Twelve equal stacks of this sheet, each 76.2 mm long and carrying one coil, form the stator ring of a servo motor; they are wound singly and must then hold together as a ring while an aluminium housing with a 102.00 mm bore, widened 0.33 mm by heat, is shrunk over them. Inside turns a rotor of 54.0 mm diameter that needs 0.5 mm of air, with eight poles, a mean gap field of 0.75 T, 187 Hz and 20.3 N m at peak. Each tooth takes 34 turns of 1.18 mm wire over 0.3 mm liners and a 2.4 mm insulator peg 45.9 mm from the axis, and a 4 mm pin through the housing, whose tip is 48.85 mm from the axis, must be able to clock the ring at any tooth; 10.9 million sheets are needed a year.

At 187 Hz the iron loss matters, so the sheet is 0.5 mm M400-50A with bonding varnish, stamped; at millions a year nothing else competes. Each sheet is a 30 degree segment.

The bore is 55 mm. A tooth pitch there is 14.4 mm, so an 8 mm tooth carries 0.75 x 14.4 / 8 = 1.35 T. The shoe is 11.6 mm wide to gather the flux. The slot leaves about 80 mm² for a coil side, of which the wires, 1.28 mm over their enamel and counted as squares, take 56; the rest is for liners and clearance.

A round tongue on one joint face enters a groove on the other with 0.03 mm of play. Its head is 2.4 mm wide and its neck 2.1 mm, so segments join only endwise and can't pull apart. The outside is 102.09 mm, for a 0.09 mm shrink fit. Behind each tooth a 4.06 mm notch clears the pin's tip by 0.15 mm, and a 2.5 mm hole takes the peg.

CAD program (OpenSCAD, mm):

```openscad
// Stator lamination.

$fn = 96;

SEAT_D = 102;
TEETH = 12;
SHEET_T = 0.5;
STATOR_D = SEAT_D + 0.09;  // the housing is shrunk over it
STATOR_BORE = 55;
YOKE_X = 43;
TOOTH_W = 8;
SHOE_X = 28.6;
SHOE_W = 11.6;
// a round dovetail: its centre stands out of the joint face
TONGUE_AT = 47.8;
TONGUE_R = 1.2;
TONGUE_OUT = 0.9;
TONGUE_PLAY = 0.03;
PEG_X = 45.9;
PEG_D = 2.5;
PUNCH_R = 0.25;
STATOR_NOTCH_X = 48.7;
STATOR_NOTCH_W = 4.06;

SECTOR = 180 / TEETH;
SHOE_R = 0.3;   // outer corners of the shoe
TOOTH_R = 0.5;  // inner corners at both ends of the tooth
eps = 0.01;

function polar(r, degrees) = [r * cos(degrees), r * sin(degrees)];

module rounded(r) {
    offset(r = r) offset(delta = -r) children();
}

module filleted(r) {
    offset(r = -r) offset(delta = r) children();
}

module outline() {
    yoke = YOKE_X * tan(SECTOR);
    shoe_start = STATOR_BORE / 2 - 2;

    filleted(TOOTH_R) {
        rounded(SHOE_R)
            translate([shoe_start, -SHOE_W / 2])
                square([SHOE_X - shoe_start, SHOE_W]);
        translate([STATOR_BORE / 2, -TOOTH_W / 2])
            square([YOKE_X + 1 - STATOR_BORE / 2, TOOTH_W]);
        polygon([
            [YOKE_X, -yoke],
            polar(SEAT_D, -SECTOR),
            polar(SEAT_D, SECTOR),
            [YOKE_X, yoke]
        ]);
    }
}

// The tongue (side = 1), or the groove that takes the neighbour's (-1),
// with its neck flared into the joint face
module dovetail(side, play = 0) {
    r = TONGUE_R + play;
    flare = PUNCH_R + play;
    flare_x = sqrt(pow(r + flare, 2) - pow(TONGUE_OUT - flare, 2));

    rotate(side * SECTOR) translate([TONGUE_AT, 0]) {
        translate([0, TONGUE_OUT]) circle(r);
        difference() {
            polygon([
                [-flare_x, -eps],
                [flare_x, -eps],
                [flare_x, flare],
                [0, TONGUE_OUT],
                [-flare_x, flare]
            ]);
            for (x = [-flare_x, flare_x])
                translate([x, flare]) circle(flare);
        }
    }
}

module blank() {
    difference() {
        union() {
            intersection() {
                outline();
                circle(d = STATOR_D, $fn = 720);
            }
            // Dovetails: the segments slide together along the axis, and are then one ring
            dovetail(1);
        }
        circle(d = STATOR_BORE, $fn = 720);
        dovetail(-1, TONGUE_PLAY);
        translate([STATOR_NOTCH_X, -STATOR_NOTCH_W / 2])
            rounded(PUNCH_R) square([6, STATOR_NOTCH_W]);
        translate([PEG_X, 0]) circle(d = PEG_D);
    }
}

linear_extrude(height = SHEET_T) blank();
```
